Users switch the craft on through its tail wall. Design the button between a finger and the switch inside. Measure along the switch's axis, outward from the tip of its plunger at rest.

The plunger is 3.5 mm across, moves 0.25 mm and needs 1.6 N. The switch's body begins 1.25 mm behind the tip. The wall's inner face is at 2.5 and its outer face at 3.75. The hole in it is 5.4 mm. The wall is split through the middle of the hole, so the button can be laid in before the upper half closes. The craft is folded for the bag, and a motor pod on each side of the button then reaches out to 8.7, with about 50 mm between the two beside the button.

The button must not fall out, must not hold the switch down, and should be easy to find by touch without standing out enough to be pressed in a bag. Quantity: 100,000 a year.

The split wall lets a flange do the retaining, so no clip, spring or screw is needed. One small ABS moulding is enough, and the switch's own spring returns it.

The head is 5.0 mm across, with 0.2 mm of gap all round in the hole. Behind it a 7.0 mm flange overlaps the wall by 0.8 mm all round. The flange's face lies at 2.4 mm, 0.1 mm inside the wall.

A 2.4 mm stem reaches back to 0.1 mm from the plunger. That gap keeps the switch free at rest. A press takes up 0.1 mm and then moves the plunger its 0.25 mm.

The head ends at 4.75 mm, 1.0 mm proud of the wall, with a 0.5 mm rounded edge. Fully pressed, it still stands 0.65 mm out, so a finger completes the stroke before it reaches the wall.

In a bag, anything else that reaches the head can do the same. A wide flat thing rests on the folded pods, about 4 mm clear of the head, but a key or a small charger fits between them and needs only 1.6 N. The moulding alone would therefore miss this need, and sinking the head wouldn't cure it, because a key's tip can follow wherever a fingertip can. So the controller's designer is asked to let the craft stay on only after a short press followed within 1 s by one of 2 s, and otherwise to shut it down again, even while the button is held. Things in the bag can still press the head, but neither a single knock nor a steady push then leaves the craft on. Only a knock and a 2 s push, in that order and within 1 s, still would. Until the controller works like this, one push in the bag can leave the craft on, and the need is missed. The head stays proud, so that a finger can easily hold it down for those 2 s.

CAD program (OpenSCAD, mm):

```openscad
// Power button. z points outward from the stem's end, which lies 0.1 mm outward from the plunger's tip at rest.

$fn = 96;

BUTTON_D = 5;
BUTTON_STEM = 1.25;

r = BUTTON_D / 2;
a = BUTTON_STEM;         // underside of the flange
b = BUTTON_STEM + 1.05;  // top of the flange
c = BUTTON_STEM + 3.4;   // outer face

taper = 0.04;  // the cap's radius shrinks by this much towards its outer face
edge_r = 0.5;  // rounding of the outer edge
steps = 24;

draft = atan(taper / (c - b));
edge_x = r - taper - edge_r * tan((90 - draft) / 2);

rotate_extrude()
    polygon(concat(
        [[0, 0], [1.2, 0], [1.2, a], [r + 1, a], [r + 1, b], [r, b]],
        [for (i = [0 : steps])
            let (t = draft + (90 - draft) * i / steps)
            [edge_x + edge_r * cos(t), c - edge_r + edge_r * sin(t)]],
        [[0, c]]
    ));
```
